A spring-applied brake of 1.5 N m presses its disc on this part, which also closes the lower end of a motor. Heights are from the friction face toward the motor.

- Motor housing at 8 mm, with four M3 threads on Ø31 from 0°.
- Motor bearing, outside Ø22, protrudes from the housing down to 6.7 mm. It centres this part, with a wave washer of 1.2 mm working height beneath it.
- Brake disc: Ø57, dry linings. Nothing may stand out of the friction face.
- Its hub, a hexagon 14 mm across flats, reaches 1 mm past the friction face and turns at 3,000 rpm.
- Brake body: 32 mm thick, held by three M4 x 40 screws on Ø66 at 60°, 180° and 300° with 0.9 mm washers.
- A cover, inside Ø82, slips over the rim; two M3 screws hold it at 3.3 mm, at 50° and 230°.
- 400 a year.

Dry linings need a hard, flat and clean partner, so I turn the plate from C45 bar. It is blackened against rust first; then the friction face is ground and degreased, and stays bare.

The plate fills the 8 mm up to the housing. A Ø22 recess 2.5 mm deep takes bearing and wave washer and centres the plate. The Ø17 bore clears the hub's corners, which measure 16.2 mm across.

The M3 screws go in from the friction side. Counterbores 3.5 mm deep sink their 3 mm heads by 0.5 mm. The M4 threads run right through, and the brake's screws use about 7 mm of them.

At Ø81.6 the rim fits the cover with 0.2 mm a side, and two radial M3 threads hold it.

CAD program (OpenSCAD, mm):

```openscad
// Brake plate.

$fn = 180;

PITCH = 0.5;      // M3
CLEARANCE = 3.4;  // M3
DRILL_POINT = 118;
B6900 = [10, 22, 6];
BRAKE_FACE_Z = 43;
BRUSH_BASE_Z = 51;
PLATE_D = 81.6;
PLATE_RECESS = 2.5;
PLATE_BORE = 17;
PLATE_SCREW_R = 15.5;
PLATE_COUNTERBORE = [6, 3.5];  // diameter, depth
PLATE_EDGE = 0.4;
SEAT_EDGE = 0.3;
BRAKE_SCREW_R = 33;
BRAKE_SCREW_ANGLES = [60, 180, 300];
CAN_SCREW_Z = 46.3;
CAN_SCREW_ANGLES = [50, 230];
CAN_TAP = 5.5;
PLATE_T = BRUSH_BASE_Z - BRAKE_FACE_Z;
eps = 0.01;

function point_length(d, angle = DRILL_POINT) = d / 2 / tan(angle / 2);

function drilled_depth(depth) = depth + 2.5 * PITCH;

// A blind hole from z = 0 downward, with the drill's point.
module drilled(d, depth) {
    rotate_extrude()
        polygon([
            [0, eps],
            [0, -depth - point_length(d)],
            [d / 2, -depth],
            [d / 2, eps]
        ]);
}

// A blind tapped hole from z = 0 downward, with the rest of its core hole.
module tapped(d, depth) {
    drilled(d - PITCH, drilled_depth(depth));
    translate([0, 0, -depth])
        cylinder(d = d, h = depth + eps);
}

// The turned plate, with the bearing's seat in its top.
module blank() {
    rotate_extrude()
        polygon([
            [PLATE_BORE / 2, 0],
            [PLATE_D / 2 - PLATE_EDGE, 0],
            [PLATE_D / 2, PLATE_EDGE],
            [PLATE_D / 2, PLATE_T - PLATE_EDGE],
            [PLATE_D / 2 - PLATE_EDGE, PLATE_T],
            [B6900[1] / 2 + SEAT_EDGE, PLATE_T],
            [B6900[1] / 2, PLATE_T - SEAT_EDGE],
            [B6900[1] / 2, PLATE_T - PLATE_RECESS],
            [PLATE_BORE / 2, PLATE_T - PLATE_RECESS]
        ]);
}

difference() {
    blank();

    for (a = [0 : 90 : 270])
        rotate([0, 0, a])
            translate([PLATE_SCREW_R, 0, -eps]) {
                cylinder(d = CLEARANCE, h = PLATE_T + 2 * eps);
                cylinder(d = PLATE_COUNTERBORE[0], h = PLATE_COUNTERBORE[1] + eps);
            }

    for (a = BRAKE_SCREW_ANGLES)
        rotate([0, 0, a])
            translate([BRAKE_SCREW_R, 0, -eps])
                cylinder(r = 2, h = PLATE_T + 2 * eps);  // M4, through

    for (a = CAN_SCREW_ANGLES)
        rotate([0, 0, a])
            translate([PLATE_D / 2, 0, CAN_SCREW_Z - BRAKE_FACE_Z])
                rotate([0, 90, 0])
                    tapped(3, CAN_TAP);
}
```
